This bracket joins a furnace lid to its hinge. All sizes are from the hinge axis, with the lid shut.

- Lid: a round steel cup, 116 mm across, its centre 95.5 mm in front of the axis. Its wall is straight from 21 mm below the axis to 14.5 mm above. A ring covers the wall up to 11 mm below the axis.
- Hinge post: two ears, inner faces 40 mm apart, with 4.5 mm holes for an M4 screw. A web joins them, its inner face 16 mm behind the axis and its top edge 1.9 mm above it.
- Motion: 125°, where the bracket must come to rest on that edge.
- Load: the lid weighs 0.5 kg. It is lifted with 5 N at a knob 120 mm to the right of its centre line.
- Heat: the lid reaches an expected 310 °C, so nothing may rely on oil.
- Number: 3,000 a year.

Lifting the lid by a knob at its side twists the hinge: 5 N × 120 mm is 600 N·mm. A channel resists this with two ears set wide apart. With their centres 37 mm apart, each carries only about 16 N. The channel is laser-cut from 2 mm steel and folded, then welded to the lid.

It is 39 mm wide and runs between the post's ears with 0.5 mm a side. The 4.5 mm holes leave the M4 screw loose enough to turn dry.

The flat back lies 12 mm above the axis. That height sets the stop: turned 125°, the back meets the edge of the post's web. The tail ends 6 mm behind the axis, so its furthest corner sweeps 13.4 mm and passes the web at 16 mm.

The front of the back is cut to the cup's 58 mm radius, which gives the weld a close fit along the flat 31 mm. The bends and legs are cut square and stop up to 1.3 mm short of the wall, a gap that the weld has to fill. The legs end 7 mm below the axis. The bracket therefore meets only straight wall, and stays 4 mm above the ring.

The part in build123d (millimetres):

```python
"""Hinge leaf."""

from build123d import *

LID_D = 116
HINGE_T = 2
HINGE_Y = 95.5
HINGE_HOLE = 4.5
HINGE_EAR = 7
LEAF_W, LEAF_RISE, LEAF_TAIL = 39, 12, 6
LEAF_FLAT = LEAF_W / 2 - 2 * HINGE_T
LEAF_NOSE = ((LID_D / 2) ** 2 - LEAF_FLAT ** 2) ** 0.5 - HINGE_Y


def holes(d, places, depth=None):
    with Locations(*places):
        Hole(d / 2, depth)


def channel(width, depth, t, r):
    """A folded U section: its back lies on y = 0, its legs point to -y."""
    with BuildSketch(mode=Mode.PRIVATE) as section:
        Rectangle(width, depth, align=(Align.CENTER, Align.MAX))
        fillet(section.vertices().group_by(Axis.Y)[-1], r + t)
        with Locations((0, -t)):
            RectangleRounded(width - 2 * t, 2 * depth, r, align=(Align.CENTER, Align.MAX), mode=Mode.SUBTRACT)
    return section.sketch


with BuildPart() as leaf:
    with BuildSketch(Plane.XZ.offset(-LEAF_TAIL)), Locations((0, LEAF_RISE)):
        add(channel(LEAF_W, LEAF_RISE + HINGE_EAR, HINGE_T, HINGE_T))
    extrude(amount=LEAF_TAIL - LEAF_NOSE)
    fillet(leaf.edges().filter_by(Axis.X).group_by(Axis.Z)[0].group_by(Axis.Y)[-1], LEAF_TAIL)
    holes(LID_D, [(0, -HINGE_Y)])  # sits on the cup
    holes(HINGE_HOLE, [Rot(0, 90, 0)])

result = leaf.part
```
